Each of a cleaning robot's two driven wheels needs a hub between its rubber tyre and the gearbox's output shaft. Measured from the gearbox's face toward the robot's middle, a bearing boss 16 mm across ends at 6.2 mm, a gear pin's boss 5.6 mm across and 23.8 mm from the shaft's axis ends at 2 mm, the shaft is round and 7.8 mm across up to 6.6 mm and from there to 15.0 mm a hexagon 6.5 mm across flats, tapering by 0.5° a side toward its end, with a hole for a 2.9 mm thread-forming screw in that end, the tyre runs from 1 to 21 mm, and a wall stands at 24 mm. The tyre is 70 mm outside with a 60.5 mm bore, can be moulded to fit any rim, and must creep neither round nor sideways under 0.9 N m and the robot's full 37 N; hair on the floor must be kept out of the bearing, and 400,000 hubs a year are wanted.

Torque comes in through the hexagon, so its socket matters most. At 0.9 N m each loaded half flat takes about 900 / (6 × 1.25) = 120 N on 15 mm², or 8 MPa on average, which ABS carries. The socket is 6.6 mm across flats at its mouth and 8.2 mm deep, with 1.7 mm of wall at its corners. It tapers as the shaft does, which leaves 0.1 mm of play across the flats down to its floor. A screw from the inboard side clamps the hub onto the shaft's end, its head sunk in the face. The hexagon is 8.4 mm long, so the hub's boss ends at z = 14.2, 0.2 mm short of the shaft's round shoulder. With a socket 8.5 mm deep it would meet that shoulder with 0.1 mm still open at the end.

The rim is 61 mm across, so the tyre is stretched on. Six keys, 4 mm wide and 1 mm high, hold it. Three run in from each side and end at the middle, which stops creep both round and across. The mould parts in that same middle plane.

A 3 mm disc on the inboard side joins boss and rim, stiffened by 12 ribs. A ring on it overlaps the bearing boss by 3.2 mm with a gap of 0.8 mm, so that hair has no straight way to the bearing. Ring and ribs end 3 mm from the gearbox's face, 1 mm clear of the pin's boss.

The part in CadQuery (millimetres):

```python
"""Wheel hub. z runs outward from its inner face, which lies 21 mm from the gearbox's face, toward the gearbox; the ring round the bearing boss keeps hair out."""

import math

import cadquery as cq

DRAFT = 0.5
CLEAR = 3.2
TYRE_X = (111.5, 131.5)
RIM_R = 30.5


def at(z):
    return cq.Workplane("XY", origin=(0, 0, z))


wide = TYRE_X[1] - TYRE_X[0]

# three from each side to the middle: they hold the tyre round and across
hub = at(wide / 2).circle(RIM_R).extrude(-wide / 2, taper=0.7)
hub = hub.union(at(wide / 2).circle(RIM_R).extrude(wide / 2, taper=0.7))
for depth, turn in ((-wide / 2, 0), (wide / 2, 60)):
    hub = hub.union(at(wide / 2).polarArray(RIM_R, turn, 360, 3).rect(2, 4).extrude(depth, taper=0.7))

hub = hub.cut(at(wide).circle(RIM_R - 3).extrude(3 - wide, taper=DRAFT))

height = wide - 2 - 3
ring = at(3).circle(10.6).extrude(height, taper=DRAFT).cut(at(3).circle(8.6).extrude(height, taper=-DRAFT))
r0, r1 = 9.5, RIM_R - 1
ribs = at(3).polarArray((r0 + r1) / 2, 0, 360, 12).rect(r1 - r0, 1.8).extrude(height, taper=DRAFT)
hub = hub.union(ring).union(ribs)

# 0.2 short of the shaft's round shoulder, so that the screw clamps on the shaft's end
hub = hub.union(at(3).circle(5.6).extrude(14.2 - 3, taper=DRAFT))
hub = hub.cut(at(14.2).polygon(6, 6.6 / math.cos(math.pi / 6)).extrude(6 - 14.2, taper=DRAFT))
hub = hub.cut(at(0).circle(3.3).extrude(3.5, taper=DRAFT))
hub = hub.cut(at(3.5).circle(CLEAR / 2).extrude(6 - 3.5))

result = hub
```
